Eight spring contacts, 0.45 thick at 1.02 pitch, must stand upright on a jack's board while they are soldered, and stay in line under a plug for 750 insertions. Design what holds them; 1,000,000 a year. Datum: board top, y back from the jack's face; mm.

- The contacts' feet stand at z 0.8. Their shanks, 0.8 long in y, pass down at y 7.6 (positions 3 and 6), 8.8 (2, 4, 7) and 10.0 (1, 5, 8). Six have bends reaching forward to y 1.3 and down to z -0.85; 3 and 6 bend behind y 12 and run forward again, to free ends at y 2.7 and z 2.1. The free ends of the six lie at y 9.4, up to z 4.4.
- The board's tongue is 9.2 wide and 1.0 thick, and starts at y 6.7.
- The housing has grooves at least 12.1 wide, from z -1.0 up to z 1.64, from y 1.05. The opening above them is 9.4 wide at y 12.3 and narrows forward by 0.5° a side. The plug's floor is at z 2.7 as far as y 8.5; behind that there is room up to z 5.2. Below the grooves there is room at least 9.3 wide, down to z -1.69.

Each contact is pressed down with 2 N. V-0.

At 1.02 pitch, a lane that passes a 0.45 contact leaves little for the rib. My lanes are 0.5 wide at the bottom and flare with the draft, so the ribs thin to 0.4 at the top of the comb. PA6 V0 flows into that. All lanes open upward, so a plain two-plate mould makes the piece.

The top lies 0.1 under the plug's floor. Behind y 8.6 a comb rises 2.4 above it and keeps the contacts apart.

Each foot has a seat, which takes the plug's push. The shank holes are 0.74 long for 0.8 shanks, so the contacts stay put until they are soldered. The lanes for 3 and 6 are open behind for their bends.

A recess below fits over the board's tongue. Wings 11.8 wide run in the grooves, and the upper sides follow the opening's taper, which centres the row. Their play is 0.04 a side just above the grooves and, with the draft, 0.07 at the top of the comb.

The part in CadQuery (millimetres):

```python
"""Carrier. Holds the contacts at their pitch and height. Its top is the middle of the cavity's floor, and its comb guides their tips.

z = 0 lies 6.8 under the board's top; y = 0 is the jack's face."""

from math import radians, tan
import cadquery as cq

DRAFT = 0.5
WALL = 1.0
CLEAR = 0.2  # between two pieces; half of it a side where one is centred in the other
FACE_H = 16.0
NOSE_Z = 4.0
NOSE_DRAFT = 0.1
TOP_Z = NOSE_Z + FACE_H + 2 * NOSE_DRAFT
SEAM_Y = 12.3
SHOULDER_Y = 2.4
JACK_DEPTH = SHOULDER_Y + 6.1
PITCH = 1.02
PIN_X = {pin: (4.5 - pin) * PITCH for pin in range(1, 9)}
FRONT_WALL = 1.05
FLOOR_Z = 8.5
LANES_X = 4.7
BOARD_Z = 5.8
BOARD_T = 1.0
TONGUE_W = 9.2
BOARD_TOP = BOARD_Z + BOARD_T
BOARD_FRONT = 6.7
CONTACT_T = 0.45
SEAT_Z = 7.6
SHANK_W = 0.8
SHANK_GRIP = 0.06
REAR_SPRING = [(8.2, 7.8, 0.36, 0), (13.1, 7.2, 0.7, 1.2), (13.1, 9.8, 0.76, 1.05), (8.8, 9.75, 0.36, 2), (6.6, 10.82, 0.36, 1.5)]
CONTACTS = {1: "outer", 2: "plain", 3: "crowned", 4: "plain", 5: "outer", 6: "crowned", 7: "plain", 8: "outer"}
LEG_Y = {"crowned": 7.6, "plain": 8.8, "outer": 10.0}  # three rows leave 0.47 between the solder lands
HEEL_Y = {"crowned": 5.9, "plain": 9.4, "outer": 10.6}  # each foot reaches under the plug's blade, and spares the solder
LEG_AT = {pin: (PIN_X[pin], LEG_Y[shape]) for pin, shape in CONTACTS.items()}
LANE_W, COMB_TOP, COMB_Y, SHORT_LANE_Y = 0.5, 11.8, JACK_DEPTH + CLEAR / 2, 2.3
CARRIER_W, CARRIER_TOP, CARRIER_FRONT, CARRIER_REAR = 11.8, 9.4, FRONT_WALL + CLEAR, 11.8
KEEL_Z, LANE_Z, LANE_REAR, SLOPE_YS, SIDE_PLAY = 5.2, 5.9, 10.9, (3.9, 6.5), 0.02


def fall(depth):
    """What the draft takes over that depth."""
    return depth * tan(radians(DRAFT))


def span(z, u0, u1, v0, v1):
    """A rectangle by its limits, at height z."""
    return cq.Workplane("XY", origin=((u0 + u1) / 2, (v0 + v1) / 2, z)).rect(abs(u1 - u0), abs(v1 - v0))


def lanes(shapes, bottom):
    """The carrier's slots for the contacts of these shapes, above a line of (y, z)."""
    flare = fall(COMB_TOP - KEEL_Z)
    slots = cq.Workplane("XZ", origin=(0, SEAM_Y, 0))
    for x in [PIN_X[pin] for pin in CONTACTS if CONTACTS[pin] in shapes]:
        slots = slots.polyline([
            (x - LANE_W / 2, KEEL_Z),
            (x + LANE_W / 2, KEEL_Z),
            (x + LANE_W / 2 + flare, COMB_TOP),
            (x - LANE_W / 2 - flare, COMB_TOP),
        ]).close()
    side = (
        cq.Workplane("YZ")
        .polyline([*bottom, (bottom[-1][0] + flare, TOP_Z), (bottom[0][0] - flare, TOP_Z)])
        .close()
        .extrude(CARRIER_W / 2, both=True)
    )
    return slots.extrude(SEAM_Y).intersect(side)


def tongue_room():
    """The recess under the carrier in which the board's tongue lies."""
    half = (TONGUE_W + CLEAR) / 2
    return span(BOARD_Z, -half, half, BOARD_FRONT - CLEAR / 2, SEAM_Y).extrude(BOARD_T, taper=DRAFT)


slope = list(zip(SLOPE_YS, (LANE_Z, SEAT_Z)))

# Wings that run in the housing's grooves, and a keel under the contacts' bends
carrier = span(BOARD_Z, -CARRIER_W / 2, CARRIER_W / 2, CARRIER_FRONT, CARRIER_REAR).extrude(
    FLOOR_Z - CLEAR / 2 - BOARD_Z, taper=DRAFT
)
keel = span(BOARD_Z, -TONGUE_W / 2, TONGUE_W / 2, CARRIER_FRONT, BOARD_FRONT - CLEAR / 2).extrude(
    KEEL_Z - BOARD_Z, taper=DRAFT
)
carrier = carrier.union(keel)

# Floor and comb, which follow the taper of the housing's opening and centre the row in it
edge = [(LANES_X - SIDE_PLAY - fall(SEAM_Y - y), y) for y in (CARRIER_FRONT, CARRIER_REAR)]
comb = (
    cq.Workplane("XY", origin=(0, 0, BOARD_Z))
    .polyline([*edge, *[(-x, y) for x, y in reversed(edge)]])
    .close()
    .extrude(COMB_TOP - BOARD_Z, taper=DRAFT)
)
above_floor = span(CARRIER_TOP, -CARRIER_W / 2, CARRIER_W / 2, 0, COMB_Y).extrude(
    COMB_TOP - CARRIER_TOP, taper=-DRAFT
)
carrier = carrier.union(comb).cut(above_floor).cut(tongue_room())

# Lanes with a seat for each foot; the crowned contacts' are open below and behind
carrier = carrier.cut(lanes(("outer", "plain"), [(FRONT_WALL, LANE_Z), *slope, (LANE_REAR, SEAT_Z)]))
heel, root = HEEL_Y["crowned"] - CLEAR, REAR_SPRING[0][0]
carrier = carrier.cut(
    lanes(("crowned",), [(SHORT_LANE_Y, LANE_Z), (SHORT_LANE_Y + WALL, LANE_Z), (heel, SEAT_Z), (root, SEAT_Z), (root + WALL, BOARD_TOP + CLEAR),
                         (root + WALL, BOARD_Z), (SEAM_Y, BOARD_Z)])
)

# Holes into which the contacts' shanks are pressed
shanks = (
    cq.Workplane("XY", origin=(0, 0, BOARD_TOP))
    .pushPoints(list(LEG_AT.values()))
    .rect(CONTACT_T, SHANK_W - SHANK_GRIP)
    .extrude(SEAT_Z - BOARD_TOP)
)
carrier = carrier.cut(shanks)

result = carrier
```
